A cover is wanted for the last drive in a robot's right wrist; 100 a year. The datum is the middle of that drive's axis, with y along it toward the body, x toward the hand and z up.

The drive is 70 mm in diameter and narrows to 52 mm at its rear, which ends at y = 43. It sits in a ring of 72 mm diameter, from y = -5 to 5, with three M3 threads on a 32 mm radius at 90, 210 and 330 degrees. The ring hangs by a tongue of its own thickness from an arm plate whose underside is at z = 33.5 and which runs back to the next joint, a drum of 39.5 mm radius about x = -100. The plate ends at x = -14 in corners of 6 mm radius; it is 54 mm wide at x = -20 and 55 mm at x = -25; the drive's cable comes down through it at x = -33, y = 18. The hand's cover turns beyond y = -41.5. A cap with long screws closes the end toward the body. The cover must go on from that side, with the plate in place.

The drive wants a drum, but the arm plate stands in its way from above. So the drum, 84 mm outside with a 2 mm wall, is cut away over z = 33 on its rear half, and slides on sideways under the plate. A cut that ended at y = 27.5, just where the plate's edge lies at x = -25, would leave no gap there. A sintered part strays by some 0.3 mm, so the drum could strike the plate before its columns reach the ring: the cut runs on to y = 28, which leaves 0.5 mm. Under the plate, a cut at z = 33.3 would leave 0.2 mm, less than that stray, and the cover could rub there too: the cut, and the rim of the tray behind the drum, lie at z = 33, which leaves 0.5 mm. The cut's front edge, at x = -2, lets the ring's tongue pass and spares the top column's screw hole.

It runs from y = -41, half a millimetre short of the hand's turning cover, to y = 44. A 56 mm hole in the end wall gives room to the drive's rear. Three columns, 8 mm thick, reach from that wall to the ring, so the cap's long screws press the cover onto solid ground and not onto a thin wall.

From the drum a thin tray runs back under the plate to x = -58 and hides its underside; it stops 2.5 mm short of the next joint's drum. Drum, tray and inner columns in one piece would take a costly mould for 100 a year, so it is sintered in PA12 and painted.

The part in CadQuery (millimetres):

```python
"""Right wrist barrel."""

import math
import cadquery as cq

CLEAR = {2: 2.4, 2.5: 2.9, 3: 3.4, 4: 4.5, 5: 5.5, 6: 6.6, 8: 9}  # ISO 273 medium


def polar(r, angle):
    return r * math.cos(math.radians(angle)), r * math.sin(math.radians(angle))


WRIST = 100
FLANGE_Y = 43
LINK_HALF = 27
BARREL_ANGLES = (90, 210, 330)
BARREL_Y = 44


def rod(diameter, y0, y1):
    """A cylinder on the drive's axis, from y0 to y1."""
    return cq.Workplane("XZ", origin=(WRIST, y1, 0)).circle(diameter / 2).extrude(y1 - y0)


def brick(x0, x1, y0, y1, z0, z1):
    return cq.Workplane("XY", origin=(x0, y0, z0)).box(x1 - x0, y1 - y0, z1 - z0, centered=False)


def web(t, y0, y1):
    """The barrel's round and its link plate, drawn in by t, with the inside corner rounded."""
    return (
        rod(83 - 2 * t, y0, y1)
        .union(brick(42 + t, WRIST, y0, y1, 29.3 + t, 33 + 2 * t))
        .edges("|Y")
        .edges(cq.selectors.NearestToPointSelector((70, (y0 + y1) / 2, 29.3 + t)))
        .fillet(5 + t)
    )


def make_wrist_barrel():
    """Round the last drive; it slides on from the body's side, under the arm plate.
    The origin is on the next joint's axis, so the drive's axis, the brief's datum, is at x = WRIST."""
    spots = [polar(32, a) for a in BARREL_ANGLES]
    end = cq.Workplane("XZ", origin=(WRIST, BARREL_Y, 0))

    barrel = rod(84, 2 - FLANGE_Y, BARREL_Y).faces(">Y").edges().fillet(1.5)
    posts = end.pushPoints(spots).circle(8 / 2).extrude(BARREL_Y - 5)
    room = web(2, -49, 27).union(rod(80, -50, BARREL_Y - 2)).cut(posts)
    screws = end.pushPoints(spots).circle(CLEAR[3] / 2).extrude(BARREL_Y)

    return (
        web(0, -29, 29)
        .union(barrel)
        .cut(room)
        # ways for the arm plate, 0.5 clear, and for the drive's rear
        .cut(brick(30, 98, -50, LINK_HALF + 1, 33, 50))
        .cut(rod(56, 0, 50))
        .cut(screws)
    )


result = make_wrist_barrel()
```
